A model submarine's motor sits in a cup that reaches from the dry compartment's rear bulkhead into flooded space. x runs forward from the bulkhead's wet face; mm.

- Bulkhead: bore 45.7, tapering 0.55° a side, up to x 10.5; bonded.
- Motor: can 35.8 × 50, face at x -49.5, inserted from the front. Two screw heads, 5.6 × 2.4, stand on the face 25 apart.
- Two 35 × 3 O-rings round the can, with a metal ring 32.5 long between them; a stop ring closes the front at x 10.5.
- Coupling: 12 across, x -74.5 to -54.5.
- Bush: shank 9 × 6, flange 13 × 2, its back at x -77.7; a 10 × 3 shaft seal just behind.
- Carry 16 W of heat to the water, hold 0.13 N m, and keep out water at 1.5 m depth.

One ABS moulding makes the whole cup, so its only openings are the sealed shaft hole and the bonded mouth. The main core draws out forward; the seal's pocket is cored from behind. Only the bush's seat is reamed afterwards, for a true press fit in line with the shaft.

ABS conducts badly, so the wall round the motor is just 1.6 mm. Over the metal ring's 32.5 mm that gives about 2.1 K/W, or 33 K for 16 W.

The bore is 40.3 across at the rear and opens by 0.55° a side for the core. It squeezes the rear O-ring by about 24% and the front one by about 13%.

Those rings centre the can but shouldn't have to hold its torque. The two screw heads drop between pairs of ribs 10 apart, with 10° to spare either way. At stall each head bears 0.13 / 0.025 = 5 N. Two notches in the mouth show where to point the motor's tabs. A flange bears on the bulkhead's wet face.

The model, in CadQuery:

```python
"""Motor tube. The solid's x = 0 is at TUBE_AFT, 2.5 forward of the bulkhead's wet face."""

import math
import cadquery as cq

AFT_SEAM = 354
WALL = 2.2
SCREW_FROM_SEAM = 12
AFT_SCREWS = AFT_SEAM - SCREW_FROM_SEAM
END_PLAY = 0.2
WASHER = (5.3, 10, 1)  # thrust washer: bore, outside, thickness
MOTOR_X = 296  # the can's face
MOTOR_D = 35.8
MOTOR_HOLES = 25
COUPLING_X = 271
SEAL = (5, 10, 3)
NOSE_BUSH_D = 9
NOSE_BUSH_L = 6
NOSE_FLANGE_T = 2
NOSE_WALL_X = COUPLING_X - WASHER[2] - END_PLAY - NOSE_FLANGE_T
NOSE_BORE_R, MOTOR_BORE_R, MOTOR_TUBE_R, MOTOR_FLANGE_R = 8, 20.15, 22.8, 26
COOLING_WALL = 1.6  # between the motor and the water
RING_SHOULDER = MOTOR_X + 2
MOTOR_TUBE_DRAFT = 0.55
MOTOR_MOUTH = 356
DOG_ROOM, DOG_ROOM_R, DOG_SLOT, DOG_RIB, DOG_RIB_H, DOG_RIB_LEAN = 3, 15.9, 10, (9, 2), 2.7, 10  # the heads enter between ribs, 10 degrees either way
SIGHT_W, SIGHT_DEPTH = 2, 1  # a notch in the mouth on each side; the motor's tabs are lined up with them
TUBE_AFT = AFT_SCREWS + 6
CAP_T = 2.5


def slope(angle):
    return math.tan(math.radians(angle))


SEAL_SEAT_X = NOSE_WALL_X - NOSE_BUSH_L - 0.3


def motor_tube_moulding():
    """A cup behind the bulkhead: the motor's seat, the dogs' and the coupling's room, the bush's seat and the seal's pocket."""
    wet, nose_end, seat, floor = TUBE_AFT - CAP_T, SEAL_SEAT_X - SEAL[2] - 0.3, MOTOR_X, MOTOR_X - DOG_ROOM
    lean, bush, pocket = slope(MOTOR_TUBE_DRAFT), NOSE_BUSH_D / 2, SEAL[1] / 2
    inside = [(MOTOR_MOUTH, MOTOR_BORE_R + 1), (MOTOR_MOUTH - 1, MOTOR_BORE_R + lean * (MOTOR_MOUTH - 1 - RING_SHOULDER)), (RING_SHOULDER, MOTOR_BORE_R), (RING_SHOULDER, MOTOR_D / 2 + 0.4),
              (seat, MOTOR_D / 2 + 0.3), (seat, DOG_ROOM_R + 0.2), (floor, DOG_ROOM_R), (floor, NOSE_BORE_R + 0.4), (NOSE_WALL_X, NOSE_BORE_R), (NOSE_WALL_X, bush + 0.5),
              (NOSE_WALL_X - 0.7, bush - 0.2), (SEAL_SEAT_X, bush - 0.3), (SEAL_SEAT_X, pocket), (nose_end + 0.4, pocket), (nose_end, pocket + 0.3)]
    outside = [(nose_end, pocket + WALL), (NOSE_WALL_X - 2 * WALL, pocket + WALL + 0.1), (NOSE_WALL_X - 1, NOSE_BORE_R + WALL), (floor - WALL - 1, NOSE_BORE_R + WALL + 0.4), (floor - WALL, NOSE_BORE_R + WALL + 1.4),
               (floor - WALL, DOG_ROOM_R + 0.7), (RING_SHOULDER - 1.5, MOTOR_BORE_R + COOLING_WALL), (wet - 2, MOTOR_BORE_R + COOLING_WALL + lean * (wet - RING_SHOULDER)),
               (wet - 2, MOTOR_FLANGE_R), (wet, MOTOR_FLANGE_R), (wet, MOTOR_TUBE_R), (MOTOR_MOUTH - 0.5, MOTOR_TUBE_R - 0.1), (MOTOR_MOUTH, MOTOR_TUBE_R - 0.5)]
    tube = (
        cq.Workplane("XY")
        .polyline([(x - TUBE_AFT, r) for x, r in inside + outside])
        .close()
        .revolve(360, (0, 0, 0), (1, 0, 0))
    )
    ribs = (
        cq.Workplane("YZ")
        .workplane(offset=floor - TUBE_AFT)
        .rarray(MOTOR_HOLES - 1, DOG_SLOT + DOG_RIB[1], 2, 2)
        .rect(*DOG_RIB)
        .extrude(DOG_RIB_H, taper=DOG_RIB_LEAN)
    )
    mouth = MOTOR_MOUTH - TUBE_AFT
    sights = (
        cq.Workplane("XZ")
        .polyline([(mouth, -SIGHT_W / 2), (mouth, SIGHT_W / 2), (mouth - SIGHT_DEPTH, 0)])
        .close()
        .extrude(MOTOR_FLANGE_R, both=True)
    )
    return tube.union(ribs).cut(sights)


bush_seat = (
    cq.Workplane("YZ")
    .workplane(offset=SEAL_SEAT_X - TUBE_AFT)
    .circle(NOSE_BUSH_D / 2)
    .extrude(NOSE_WALL_X - SEAL_SEAT_X)
)  # H7

result = motor_tube_moulding().cut(bush_seat)
```
